The robot walks by leaning over one foot while the other pushes it across with its outer edge. This part is the sole.

Datum: a point on the underside, 15 mm outward from the ankle axis. The axis runs front to back, 17 mm above the underside.

- The servo's holder sits on top, with four M3 countersunk screws at 20 mm inward and 10 mm outward, each 5 mm ahead of and behind the datum. Head cones are 6.3 mm across at 90°; nothing may stand below the sole.
- Left and right feet are mirror images; one part should serve both.
- The weight moves 31 mm ahead of and behind the datum, and up to 5 mm inward of the ankle axis.
- Turned 60° down, the outer edge must lie at least 45 mm below the axis.
- The other ankle is 70 mm away.
- Load: 7.6 N anywhere on the rim; in a fall, ten times that on the middle of the toe.
- Low mass; safe for children's hands.
- 2,000 a year.

A flat plate with broken edges does all this: 2 mm aluminium 5052-H32, laser-cut, then drilled and countersunk from below in a jig, and last deburred and chamfered.

It is 58 mm wide. The outer edge is 44 mm from the ankle axis, and its chamfer ends 16.7 mm below it, so at 60° it lies 44 sin 60° + 16.7 cos 60° = 46.5 mm down. The inner edge is 14 mm in, bears to 13.7 mm, 8.7 mm beyond the weight, and leaves 42 mm between the feet. The toe reaches 60 mm and the heel 45 mm, against the 31 mm needed. Corners are rounded to 10 mm.

Two screw squares, mirrored about the middle, let one plate serve both feet. The 6.7 mm countersinks hide the heads 0.2 mm deep.

Six 15 mm holes save about 6 g. At their middle row, 40 mm behind the tip of the toe, 28 mm of metal remains: 7.6 N on the toe gives 16 MPa, and a fall 164 with the edges broken, under a yield of about 190.

A weak spot: at the underside, two spare M3 holes almost touch the neighbouring countersinks, with 0.05 mm between them. Deburring runs them together there, less than 0.1 mm deep; the heads bear deeper, from 0.2 mm up.

Left square, the edges would keep the burrs of laser and drill and would not be safe for children's hands. So every hole is deburred, by about 0.1 mm, and the outline is chamfered by 0.3 mm on both faces.

The model, in OpenSCAD:

```openscad
// Foot plate.

$fn = 96;

LEFT = 1;
RIGHT = -1;
SHEET = 2;
M3_HOLE = 3.2;
SMALL_EYE = 6;
WEB_SQUARE = 10;  // four M3, which match after a quarter turn
TRAY_SIDE_ROW = 13.75;
FOOT_W = 58;
TOE = 60;
HEEL = 45;
FOOT_CORNER = 10;
FOOT_EYE = 15;
FOOT_EYE_X = 15;
FOOT_EYE_ROWS = [-45, -20, 30];
FOOT_SPARE_Y = 10;
SINK_D = 6.7;  // sinks the heads 0.2 below the sole
SINK_HOLE = 3.4;
EDGE_BREAK = 0.3;  // round the outline, for children's hands; the holes are only deburred
eps = 0.01;

function square(side, x = 0, y = 0) =
    [for (c = [[-1, -1], [1, -1], [1, 1], [-1, 1]]) [x, y] + c * side / 2];

// [diameter, centres]
FOOT_HOLES = [
    [FOOT_EYE, [for (y = FOOT_EYE_ROWS, side = [RIGHT, LEFT]) [side * FOOT_EYE_X, y]]],
    [SMALL_EYE, [[-FOOT_EYE_X, 0], [0, FOOT_SPARE_Y], [FOOT_EYE_X, 0]]],
    [M3_HOLE, square(WEB_SQUARE, 0, FOOT_SPARE_Y)],
];
FOOT_SUNK_HOLES = concat(
    square(WEB_SQUARE, -FOOT_EYE_X),
    square(WEB_SQUARE, FOOT_EYE_X),
    [for (side = [RIGHT, LEFT]) [0, FOOT_SPARE_Y + side * TRAY_SIDE_ROW]]
);

module holes(pattern) {
    for (row = pattern, centre = row[1])
        translate([centre[0], centre[1], -eps])
            cylinder(h = SHEET + 2 * eps, d = row[0]);
}

module sunk_hole() {
    translate([0, 0, -eps]) {
        cylinder(h = SHEET + 2 * eps, d = SINK_HOLE);
        // 90 degree countersink, open at the sole
        cylinder(h = (SINK_D - SINK_HOLE) / 2 + eps, r1 = SINK_D / 2 + eps, r2 = SINK_HOLE / 2);
    }
}

module outline(inset = 0) {
    translate([0, (HEEL - TOE) / 2])
        offset(r = FOOT_CORNER - inset)
            square([FOOT_W - 2 * FOOT_CORNER, TOE + HEEL - 2 * FOOT_CORNER], center = true);
}

module blank() {
    hull() {
        linear_extrude(SHEET)
            outline(EDGE_BREAK);
        translate([0, 0, EDGE_BREAK])
            linear_extrude(SHEET - 2 * EDGE_BREAK)
                outline();
    }
}

module foot() {
    difference() {
        blank();
        holes(FOOT_HOLES);
        for (centre = FOOT_SUNK_HOLES)
            translate(centre)
                sunk_hole();
    }
}

foot();
```
